One side of a robot's wrist needs a hollow pivot. It carries the wrist in the forearm's fork, and a shaft that drives the tool passes through it. Distances run outward along the bend axis from the wrist centre.

- The wrist body ends in a flat face at 30 mm, with a Ø25 bore inward to 4 mm and four M3 threads on Ø31, at 45°.
- The fork's bearing, 40×52×7, lies from 31.5 to 38.5 mm; its inner ring is Ø45 outside.
- The drive shaft runs in two 10×19×5 bearings, at 19.5 to 24.5 and 33.5 to 38.5 mm. Its spacers are Ø12.6. It must be held both ways.

The pivot takes up to about 500 N across its axis, and swings ±135°. Grease fills the wrist on the inner side. One per arm, 1,200 arms a year.

All seats are round and on one axis, so the piece is turned from 6061-T6 bar.

Outside, a Ø25 spigot from 19.5 to 30 mm centres it in the wrist body. Next comes a Ø44 collar only 1.5 mm thick. It is smaller than the Ø45 inner ring of the fork's bearing, so it backs that ring and never rubs the outer one. The Ø40 journal for the bearing runs to the end at 38.5 mm.

Inside, each end has a Ø19 seat, and a Ø16.5 land stays between them. The shaft's bearings go in from both ends against this land. When the shaft clamps their inner rings together, it is located both ways without a snap ring.

Four M3 screws go through lengthwise. Their heads sink 3.2 mm into the end face, inside the Ø40 journal, so they clear the fork's bearing.

The part in FreeCAD (millimetres):

```python
"""Trunnion."""

import math
import FreeCAD as App
import Part
from FreeCAD import Vector

SLIP = 0.04
JOURNAL = 0.01
SMALL_SEAT = 0.005
LEAD = 0.5
CLEAR = {2.5: 2.9, 3: 3.4, 4: 4.5, 5: 5.5, 6: 6.6}
WRIST_HALF = 30
BEVEL_SEAT = 19.5
BEVEL_END = 38.5
TRUNNION_PCD = 31
TRUNNION_D = 25


def polar(r, angle):
    return r * math.cos(math.radians(angle)), r * math.sin(math.radians(angle))


def ring(pcd, count, start=0):
    """Places evenly round a bolt circle."""
    return [Vector(*polar(pcd / 2, start + 360 * k / count), 0) for k in range(count)]


def spun(points):
    """The solid of revolution about z through (radius, z)."""
    wire = Part.makePolygon([Vector(r, 0, z) for r, z in points + points[:1]])
    return Part.Face(wire).revolve(Vector(0, 0, 0), Vector(0, 0, 1), 360)


TRUNNION_SCREWS = ring(TRUNNION_PCD, 4, 45)


def make_trunnion():
    neck = (TRUNNION_D - SLIP) / 2
    flange = 44 / 2
    journal = (40 + JOURNAL) / 2
    seat = (19 - SMALL_SEAT) / 2
    bore = 16.5 / 2
    bore_lead = 0.4
    flange_top = BEVEL_END - 7

    outside = [
        (neck - LEAD, BEVEL_SEAT),
        (neck, BEVEL_SEAT + LEAD),
        (neck, WRIST_HALF),
        (flange - LEAD, WRIST_HALF),
        (flange, WRIST_HALF + LEAD),
        (flange, flange_top - LEAD),
        (flange - LEAD, flange_top),
        (journal, flange_top),
        (journal, BEVEL_END - LEAD),
        (journal - LEAD, BEVEL_END),
    ]
    inside = [
        (seat + LEAD, BEVEL_SEAT),
        (seat, BEVEL_SEAT + LEAD),
        (seat, BEVEL_SEAT + 5),
        (bore + bore_lead, BEVEL_SEAT + 5),
        (bore, BEVEL_SEAT + 5 + bore_lead),
        (bore, BEVEL_END - 5 - bore_lead),
        (bore + bore_lead, BEVEL_END - 5),
        (seat, BEVEL_END - 5),
        (seat, BEVEL_END - LEAD),
        (seat + LEAD, BEVEL_END),
    ]
    body = spun(outside + inside[::-1])

    # Counterbored clearance holes for the M3 screws, through the flange
    holes = []
    for p in TRUNNION_SCREWS:
        holes.append(Part.makeCylinder(CLEAR[3] / 2, BEVEL_END - WRIST_HALF + 1, p + Vector(0, 0, WRIST_HALF - 1)))
        holes.append(Part.makeCylinder(6 / 2, 3.2 + 1, p + Vector(0, 0, BEVEL_END - 3.2)))
    return body.cut(holes)


result = make_trunnion()
Part.show(result)
```
